- Job: carry the spray head of a road-marking cart beside a frame post and close the open back of its housing.
- Datum: x = 0 on the post's centre line, z = 0 at the post's foot; x runs toward the spray head.
- Post: 20 mm wide, free from z = 0 to 125, with a 6 mm slot that takes M5 nuts at any height.
- Housing: its rim lies in the plane of the post's face. Its 3 mm flange has 3.4 mm holes at (60.2, 72.5), (97.7, 66.5) and (88.6, 9.2), with screw heads on the housing's side.
- Opening to close: 51 × 42 mm, centred at (73.9, 40.9), long side falling 9° away from the post.
- Paint jet: crosses the plane near (115, 9); keep 10 mm clear.
- Load: 0.5 kg centred at x = 77, with 3 g shocks. The spraying force stays inside the housing.
- Outdoors, rain and paint mist.
- 10 a year.

Post face and housing rim share one plane, so a flat plate does the whole job. It is laser cut from 3 mm 5052 sheet, tumbled and anodised against rain.

The worst load is a sideways shock: 0.5 kg at 3 g is 15 N, acting 67 mm from the post's edge. That gives 1 N m on a section 68 mm high and 3 mm thick, or about 10 MPa.

Three M3 threads are cut in the plate, because the screws come from the housing's side and a nut behind would be a loose part. Three millimetres give six pitches.

Two 5.5 mm holes, 38 mm apart on the slot's line, keep the plate from turning on the post. The left edge is flush with the post. The right edge leans from x = 97 at the bottom to 105 at the top. It covers the opening and still stays about 17 mm from the jet.

The model, in CadQuery:

```python
"""Spray plate.

x runs as in the brief and y is the brief's z, but the origin differs: the post's centre line is x = -95 and its foot y = 120.
The face z = 3 lies on the post and the housing.
"""

import cadquery as cq

CLEAR = {3: 3.4, 4: 4.5, 5: 5.5, 6: 6.6, 8: 9.0}
SHEET = 3
X_INNER_POST = -95
CAN_SLOPE = 9
NOZZLE_AT = (10, 156)
SPRAY_PLATE, SPRAY_PLATE_HOLES = [(-105, 140), (-20, 121), (2, 121), (10, 196), (-105, 205)], (152, 190)
HOOD_SCREWS = [(-50, 29), (-12, 29), (-12, -29)]

SPRAY_AT = cq.Workplane("XY", origin=(*NOZZLE_AT, 0)).transformed(rotate=(0, 0, -CAN_SLOPE))  # the housing's own axes on the plate: they start at the nozzle's tip, and x falls 9 degrees away from the post

plate = cq.Workplane("XY").polyline(SPRAY_PLATE).close().extrude(SHEET).edges("|Z").fillet(4)
post_holes = (
    cq.Workplane("XY")
    .pushPoints([(X_INNER_POST, z) for z in SPRAY_PLATE_HOLES])
    .circle(CLEAR[5] / 2)
    .extrude(SHEET)
)
hood_holes = SPRAY_AT.pushPoints(HOOD_SCREWS).circle(3 / 2).extrude(SHEET)

result = plate.cut(post_holes).cut(hood_holes)
```
